Two supports hold up the long lobes of a pool robot's felt filter bag, one in each lobe. Without them the wet felt collapses on the debris.

Zero is the floor of the bottom lid. Each support stands in two round sockets, 220 mm apart, with a 3.95 mm bore from the floor up to 16 mm. The lobe's inside is a half-round tunnel of 10 mm radius whose top must be held at 123 mm. Its end walls are 243 mm apart.

The felt pulls with no more than 10 N, and a sagging top should stay within 2 mm. Owners take the bag off by lifting it straight up and rinse everything with a hose, so no edge may snag the felt. Chlorinated water, 20,000 a year.

Two sockets and a narrow tunnel leave room for little more than a wire, so that is what I use: one piece of 4 mm 316, bent to a wide U in one plane. It is 0.05 mm thicker than the sockets, and its legs are bent 4° too far, so that they bind in them. The model shows the hoop in its sockets, with upright legs and a straight top; the drawing for the wire bender must show it free, with legs that lean in by 4° and a top that is bowed up by 3 mm.

The legs stand on the lid's floor, and the top of the wire comes to 123 mm. The corners are bent to 18 mm radius at the wire's centre, so the felt slides over them when the bag is lifted. Outside, the hoop measures 224 mm and leaves over 9 mm to each end wall.

Ten newtons in the middle of the 220 mm span bend it by about 0.9 mm, even if the corners are taken as free hinges. The limit is 2 mm.

The spring of the legs costs more than the felt. Forced upright, they turn the ends of a straight top by about 3.2°, or 0.056 rad, and its middle sinks by 0.056 × 220 / 4 = 3.1 mm. With the felt's pull that makes 4 mm, twice the limit. So the free wire has a top that is bowed up by 3 mm in the middle, with the legs still leaning in by 4° from upright in all. In the sockets the top then comes straight to 0.1 mm, and with the felt's 0.9 mm it sags by 1 mm, half the limit.

The model, in CadQuery:

```python
"""Bag hoop, as it stands in its sockets. Free, its legs lean in by 4 degrees and its top is bowed up by 3 mm."""

import cadquery as cq

WALL = 3
BELLY_Z = 16
HOOP_X = 110
HOOP_Z = 140
HOOP_WIRE = 4
HOOP_R = 18
LID_TOP = BELLY_Z + WALL
half = HOOP_X
high = HOOP_Z - LID_TOP
r = HOOP_R
wire = HOOP_WIRE

path = (
    cq.Workplane("XZ")
    .moveTo(-half, 0)
    .lineTo(-half, high - r)
    .tangentArcPoint((r, r))
    .lineTo(half - r, high)
    .tangentArcPoint((r, -r))
    .lineTo(half, 0)
)

result = cq.Workplane("XY").moveTo(-half, 0).circle(wire / 2).sweep(path)
```
